- Turns both rear tracks of a toy crawler from one gear. If one track is held fast, the whole stall torque of 0.32 N m goes to that side.
- Positions along the axle from its middle, in mm.
- Gear: moulded, from 11.4 to 29.2 on one side; its journal is 7.2 across outside and must keep about 1 mm of wall round the shaft.
- Two moulded wheel hubs, 8 across outside, from 66.8 outward. Their inner floors are drawn against the shaft's ends at ±86.6.
- M2.5 screws hold the hubs and reach 4.6 past those floors.
- Gear and hubs slide on from the ends and must turn with the shaft. Their bores will follow its section.
- 60,000 a year; dust and splashes.

Everything slides on from the ends and must be driven, so the section itself should carry torque. Hexagon bar does that over its whole length, with no flats or cross holes to machine.

At 4 mm across flats it measures 4.6 over its corners and leaves 1.3 mm inside the 7.2 mm journal, before play and draft. The torsion section is about 0.188 × 4³ = 12 mm³, so 321 N mm gives 27 MPa. Over the 113 mm from the gear's teeth to the far end it twists by 0.9°. That is little for C45 steel; zinc keeps off rust.

The bar is sawn to 173.2 mm, so the hub floors pull up against its ends. Both ends are drilled 2.05 mm, 7.2 deep, and tapped M2.5 for 5.8 mm, 1.2 mm more than the screws reach. The thread leaves 0.75 mm of steel at the flats.

The part in FreeCAD (millimetres):

```python
"""Rear shaft."""

from math import cos, radians, sin, sqrt

import FreeCAD as App
import Part
from FreeCAD import Vector

SHAFT_AF = 4
REAR_SHAFT_HALF = 86.6
SHAFT_THREAD, SHAFT_DRILL = (2.5, 5.8), (2.05, 7.2)  # diameter and depth, in both ends of the rear shaft


def polar(r, angle, centre=(0, 0)):
    return centre[0] + r * cos(radians(angle)), centre[1] + r * sin(radians(angle))


def hexagon(af, x):
    points = [Vector(x, *polar(af / sqrt(3), 60 * k)) for k in range(6)]
    return Part.Face(Part.makePolygon(points + points[:1]))


shaft = hexagon(SHAFT_AF, -REAR_SHAFT_HALF).extrude(Vector(2 * REAR_SHAFT_HALF, 0, 0))
for s in (1, -1):
    for d, depth in (SHAFT_THREAD, SHAFT_DRILL):
        shaft = shaft.cut(Part.makeCylinder(d / 2, depth, Vector(s * REAR_SHAFT_HALF, 0, 0), Vector(-s, 0, 0)))

result = shaft
Part.show(result)
```
